- Sits on the motor of a robot's elbow axis and drives a 96-tooth gear, module 1.5, 20°, at 96 mm centres.
- Datum: the shoulder on the motor's shaft, z = 0.
- Shaft: 22 mm k6, ending at z = 31.5, with a 6 mm key that stands 2.5 mm out from z = 1 to 30, and an M10 thread in its end.
- The large gear's teeth lie between z = 13 and 31.
- The motor is a closed bought unit. Its shaft can't be supported from behind, so the pinion must go on without force.
- Room round the pinion: 58 mm across.
- Peak torque 28 N m, reversing, up to 3,300 rpm, in grease.
- Must not work loose or rock on the key.
- Yearly need: 400.

No force is allowed on the shaft, which rules out a press fit. The bore is ground to 22.04 mm, about 0.03 over the seat, and slides on. Retaining compound fills that play, so the pinion doesn't rock; a key and an end screw with a wide washer back it up. The key alone would carry 28 N m at 35 MPa.

Centres of 96 mm at module 1.5 make 128 teeth together, which leaves 32 here. The tip circle is 51 mm and fits the 58 mm room. The 20 mm face reaches 1 mm past the large gear on each side. Tooth force is 28 / 0.024 = 1,170 N, or about 120 MPa in bending, easy for heat-treated 42CrMo4.

A 38 mm hub, 12 long, reaches back to the shoulder. The whole length of 32 stands 0.5 mm past the shaft's end, so the washer clamps the pinion and not the shaft.

CAD program (build123d, mm):

```python
"""J3 pinion, drawn from its toothed end: z = 0 here is the brief's z = 32, and z runs back to the shoulder."""

import math
from dataclasses import dataclass, replace
from build123d import *

X, Y, Z = Vector(1, 0, 0), Vector(0, 1, 0), Vector(0, 0, 1)
STOCK = 3
LEAD_IN = 0.5
BEARING_GRIP, BEARING_PLAY, JOURNAL_GRIP = 0.02, 0.02, 0.01  # N7 round an outer ring that turns, H7 round one that slides in, k6 on a shaft
GEAR_GRIP = 0.02  # the large gear is ground this much under its k6 seat, warmed to 200 C and pressed home
GEAR_PLAY = 0.03  # a pinion is ground this much over its k6 seat, and slides on without loading the shaft's bearings
CORD_DEEP = 1.15
CORD_WIDE = 2
PITCH = {3: 0.5, 4: 0.7, 5: 0.8, 6: 1, 8: 1.25, 10: 1.5, 12: 1.75, 16: 2, 20: 2.5}
CLEARANCE = {3: 3.4, 4: 4.5, 5: 5.5, 6: 6.6, 8: 9, 10: 11, 12: 13.5, 16: 17.5, 20: 24}
HEAD = {3: 5.5, 4: 7, 5: 8.5, 6: 10, 8: 13, 10: 16, 12: 18, 16: 24, 20: 30}
WASHER = {6: 1.6, 12: 2.5, 16: 3, 20: 3}
KEYS = {9: (3, 1.4), 12: (4, 1.8), 14: (5, 2.3), 22: (6, 2.8), 32: (10, 3.3), 35: (6, 2.8), 60: (10, 3.3), 75: (12, 3.3)}
ELBOW_FACE = 95


@dataclass
class Bore:
    """A round cut, from `above` over the point `at` to `depth` under it. `way` points out of the metal. The lead-in lies `mouth` under `at`."""
    at: Vector
    way: Vector
    d: float
    depth: float
    name: str
    above: float = STOCK + 1
    cored: bool = False
    lead_in: float = 0
    mouth: float = 0

    @property
    def fit(self):
        """A bearing seat is drawn in the middle of its band, the others at their nominal size."""
        return "H7" if self.name.endswith("pilot") else {"bearing seat": "js7", "seal seat": "H8"}.get(self.name)


@dataclass
class Holes:
    """Like holes, of the kind drill, tap, ream or flat (a spot face or counterbore)."""
    spots: list
    way: Vector
    d: float
    depth: float
    kind: str = "drill"
    above: float = 0
    countersink: float = 0

    def from_behind(self, thickness):
        return replace(self, spots=[Vector(p) - self.way * thickness for p in self.spots], way=-self.way)


@dataclass
class Screws:
    """Like screws. The spots lie on the tapped face, the heads bear `grip` further along `way`."""
    spots: list
    way: Vector
    size: int
    length: int
    grip: float

    def on(self, plane):
        spots = [plane.from_local_coords(tuple(Vector(p))) for p in self.spots]
        return replace(self, spots=spots, way=plane.from_local_coords(tuple(self.way)) - plane.origin)

    def heads(self):
        return [Vector(p) + self.way * self.grip for p in self.spots]

    def seats(self):
        """The same screws without their washers."""
        return replace(self, grip=self.grip - WASHER[self.size])

    def tapped(self, depth=0, above=0):
        return Holes(self.spots, self.way, self.size, depth or self.length - self.grip + 2 * PITCH[self.size], "tap", above)

    def tapped_through(self, thickness):
        return self.tapped(thickness + 2.5 * PITCH[self.size])

    def cleared(self, depth=0):
        return Holes(self.heads(), self.way, CLEARANCE[self.size], depth or self.grip + 1)

    def spot_faced(self, above, d=0):
        return Holes(self.heads(), self.way, d or math.ceil(HEAD[self.size] + 1.5), 0, "flat", above)

    def countersunk(self):
        return replace(self.cleared(), countersink=2.25 * self.size)

    def passage(self, depth):
        """The grease way behind a plug."""
        return Holes(self.spots, self.way, 0.75 * self.size, depth)

    def seat_faced(self, above, d):
        """A spot face on the tapped face itself."""
        return Holes(self.spots, self.way, d, 0, "flat", above)


def ring(pcd, count, z=0, start=0, spread=(0,)):
    """Points on a bolt circle; `spread` turns each into a cluster."""
    angles = [math.radians(start + 360 * k / count + s) for k in range(count) for s in spread]
    return [(pcd / 2 * math.cos(a), pcd / 2 * math.sin(a), z) for a in angles]


@dataclass(frozen=True)
class Motor:
    """Flange face on z = 0, shaft along +z."""
    square: float
    long: float
    flange: float
    cap_d: float
    cap_long: float
    pilot: float
    pcd: float
    screw: int
    screw_long: int
    shaft: int
    shaft_long: float
    seat_long: float
    end_screw: int

    def screws(self):
        return Screws(ring(self.pcd, 4, 0, 45), -Z, self.screw, self.screw_long, self.flange)

    def recess(self, seat):
        return Bore(seat.origin, -seat.z_dir, self.pilot + 2 * CORD_WIDE, CORD_DEEP, "O-ring recess", 0.5)

    def sockets(self):
        """Mouths of the power and the encoder socket, and the way their plugs come out."""
        if not self.end_screw:
            return [Vector(0, side * 10, -self.long - self.cap_long - 4) for side in (-1, 1)], -Z
        x, y = (self.cap_d / 2 + 8, 18) if self.square > 100 else (12, 10)
        power, encoder = (Vector(x, side * y, -self.long - self.cap_long / 2) for side in (1, -1))
        return [Vector(0, -84, -self.long - 30) if self is MAIN_MOTOR else power, encoder], X


@dataclass(frozen=True)
class Gear:
    """Teeth from z = 0 to `face`, the hub behind them. A keyed bore is `play` wider than its seat."""
    module: float
    teeth: int
    face: float
    bore: float
    hub_d: float = 0
    hub_long: float = 0
    play: float = GEAR_PLAY

    @property
    def r(self):
        return self.module * self.teeth / 2

    @property
    def backlash(self):
        return 0.06 * self.module

    @property
    def long(self):
        return self.face + self.hub_long

    @property
    def ground_bore(self):
        return self.bore + JOURNAL_GRIP + self.play if self.bore in KEYS else self.bore - BEARING_GRIP


@dataclass
class Reducer:
    """The case's flange bears on z = 0, its spigot sinks into the housing, the carrier's face lies at z = `long`."""
    seat: Plane
    outer: float
    flange: float
    spigot: float
    sink: float
    nose_long: float
    carrier: float
    long: float
    bore: float
    case_screws: Screws
    carrier_screws: list
    grease: tuple = ()  # radius and angle of the grease way
    mark: float = None  # angle of the zero line on the case

    def port(self, z):
        return Vector(self.grease[0], 0, z).rotate(Axis.Z, self.grease[1])


@dataclass
class Stage:
    """The spur stage before a hollow reducer. Depths count from the reducer's seat into the housing."""
    reducer: Reducer
    motor: Motor
    pinion: Gear
    gear: Gear
    deck: float
    bearing: tuple
    seal: tuple
    pipe_bore: float
    clock: float

    @property
    def centres(self):
        return self.pinion.r + self.gear.r

    @property
    def gear_depth(self):
        return self.deck - self.motor.shaft_long + 1

    @property
    def bearing_depth(self):
        return self.gear_depth + self.gear.face + self.gear.hub_long + self.bearing[2]

    @property
    def seal_depth(self):
        return self.bearing_depth + 2 + self.seal[2]

    @property
    def pipe_depth(self):
        return self.seal_depth + 4

    @property
    def motor_seat(self):
        return Plane(self.reducer.seat.location * Pos(self.centres, 0, -self.deck) * Rot(0, 0, self.clock))

    def inside(self, depth):
        return self.reducer.seat.location * Pos(0, 0, -depth)

    def rotor(self, z=0):
        """Turned so that a gap of the pinion faces the gear's tooth."""
        return self.inside(self.deck - z) * Pos(self.centres, 0, 0) * Rot(0, 0, 180 + 180 / self.pinion.teeth)

    def seats(self, chamber, beyond=10):
        """Bores for the reducer's spigot, the gear, the bearing, the seal, and to `beyond` the pipe's end."""
        at, way = self.reducer.seat.origin, self.reducer.seat.z_dir
        floor, shoulder = self.bearing_depth - self.bearing[2], self.bearing_depth + 0.3
        return [Bore(at, way, self.reducer.spigot, self.reducer.sink + 1, "reducer pilot", cored=True, lead_in=1),
                Bore(at, way, chamber, floor, "gear room", cored=True),
                Bore(at, way, self.bearing[1] + BEARING_PLAY, shoulder, "bearing seat", cored=True, lead_in=1, mouth=floor),
                Bore(at, way, self.seal[1], self.seal_depth, "seal seat", cored=True, lead_in=1, mouth=shoulder),
                Bore(at, way, self.seal[0] + 4, self.pipe_depth + beyond, "pipe way", cored=True)]

    def motor_bores(self, depth):
        at, way, pocket_d = self.motor_seat.origin, -self.motor_seat.z_dir, 2 * (self.pinion.r + self.pinion.module) + 7
        return [Bore(at, way, self.motor.pilot, 4, "motor pilot"), self.motor.recess(self.motor_seat), Bore(at, way, pocket_d, depth, "pinion room"),
                self.motor.screws().on(self.motor_seat).tapped()]


MAIN_MOTOR = Motor(174, 185, 18, 90, 45, 114.3, 200, 12, 35, 32, 65, 40, 12)
J3_MOTOR = Motor(130, 150, 12, 84, 42, 110, 145, 8, 25, 22, 50, 32, 10)
J3 = Reducer(Plane((0, ELBOW_FACE, 0), x_dir=Z, z_dir=Y), 252, 22, 205, 25, 34, 176, 42, 68,
             Screws(ring(230, 10, 0, 18), Z, 10, 45, 22), [Screws(ring(140, 9, 42), Z, 12, 40, 18 + WASHER[12])], (78, -60), 270)
J3_STAGE = Stage(J3, J3_MOTOR, Gear(1.5, 32, 20, 22, 38, 12), Gear(1.5, 96, 18, 60, 65, 5, -GEAR_GRIP), 90, (60, 78, 10), (48, 62, 8), 41, 180)
J5_IDLER = Gear(1.5, 62, 10, 28, 40, 2.5)
IDLER_BEARING = (12, J5_IDLER.bore, 8)
IDLER_LIP = 1
CIRCLIP_GROOVE = 29.4
CIRCLIP_SLOT = 1.3
CIRCLIP_Z = IDLER_LIP + IDLER_BEARING[2]


def rounded(corners, r=0):
    """A polygon with rounded corners; a third number in a corner is its own radius."""
    anticlockwise = sum(a[0] * b[1] - a[1] * b[0] for a, b in zip(corners, [*corners[1:], corners[0]])) > 0
    with BuildSketch() as sketch:
        Polygon(*[c[:2] for c in corners[::1 if anticlockwise else -1]], align=None)
        for u, v, *own in corners:
            if radius := own[0] if own else r:
                fillet(sketch.vertices().sort_by_distance((u, v, 0))[0], radius)
    return sketch.face()


def oblong(u0, v0, u1, v1, r=0):
    return rounded([(u0, v0), (u1, v0), (u1, v1), (u0, v1)], r)


def level(axis, at):
    """The sketch plane square to an axis: (y, z) for X, (x, z) for Y, (x, y) for Z."""
    return Plane.YZ.offset(at) if axis is X else Plane.XZ.offset(-at) if axis is Y else Plane.XY.offset(at)


def prism(axis, face, low, high, mode=Mode.ADD):
    extrude(level(axis, low) * face, high - low, dir=axis, mode=mode)


def turn(profile, plane=Plane.XY, mode=Mode.ADD):
    """Revolves corners (radius, height) about the plane's z axis."""
    revolve(plane.location * (Plane.XZ * rounded(profile)), Axis(plane.origin, plane.z_dir), mode=mode)


def sleeve(bore, outside, start, end, c=0):
    """The profile of a plain ring, with its edges broken by c."""
    a, b = bore / 2, outside / 2
    if not c:
        return [(a, start), (b, start), (b, end), (a, end)]
    return [(a + c, start), (b - c, start), (b, start + c), (b, end - c), (b - c, end), (a + c, end), (a, end - c), (a, start + c)]


def keyway(bore, start, end):
    wide, deep = KEYS[bore]
    prism(Z, oblong(0, -wide / 2, bore / 2 + deep, wide / 2), start, end, Mode.SUBTRACT)


def gear_outline(gear):
    """Involute teeth of 20 degrees, the first on +x."""
    pressure = math.radians(20)
    base, root, tip = gear.r * math.cos(pressure), gear.r - 1.25 * gear.module, gear.r + gear.module

    def flank(r, k, side):
        roll = math.acos(min(base / r, 1))
        half = (math.pi * gear.module / 2 - gear.backlash) / (2 * gear.r) + math.tan(pressure) - pressure - math.tan(roll) + roll
        angle = 2 * math.pi * k / gear.teeth + side * half
        return Vector(r * math.cos(angle), r * math.sin(angle))

    start, outline = max(base, root), []
    for k in range(gear.teeth):
        for side in (-1, 1):
            outline.append(Edge.make_three_point_arc(*[flank(r, k, side) for r in (start, (start + tip) / 2, tip)]))
            if start > root:
                outline.append(Edge.make_line(flank(root, k, side), flank(start, k, side)))
        outline += [Edge.make_line(flank(tip, k, -1), flank(tip, k, 1)), Edge.make_line(flank(root, k, 1), flank(root, k + 1, -1))]
    return Face(Wire(outline))


def gear_blank(gear, stock=0):
    """The turned profile, with `stock` in the bore for grinding. The idler's bearing lies between a lip and a circlip."""
    bore, tip, hub, long, c = gear.ground_bore / 2, gear.r + gear.module, gear.hub_d / 2, gear.long, LEAD_IN
    back = [(hub, gear.face), (hub, long)] if hub else []
    front = [(bore - stock, IDLER_LIP), (bore - 1.5, IDLER_LIP), (bore - 1.5, 0)] if gear is J5_IDLER else [(bore - stock, c + stock), (bore + c, 0)]
    return [(tip, 0), (tip, gear.face), *back, (bore + c, long), (bore - stock, long - c - stock), *front]


gear = J3_STAGE.pinion

with BuildPart() as piece:
    turn([(r + 1 if r > gear.r else r, z) for r, z in gear_blank(gear)])
    prism(Z, gear_outline(gear), -1, gear.long + 1, Mode.INTERSECT)
    if gear is J5_IDLER:
        turn(sleeve(0, CIRCLIP_GROOVE, CIRCLIP_Z, CIRCLIP_Z + CIRCLIP_SLOT), mode=Mode.SUBTRACT)
    else:
        keyway(gear.bore, 0, gear.long)

result = piece.part
```
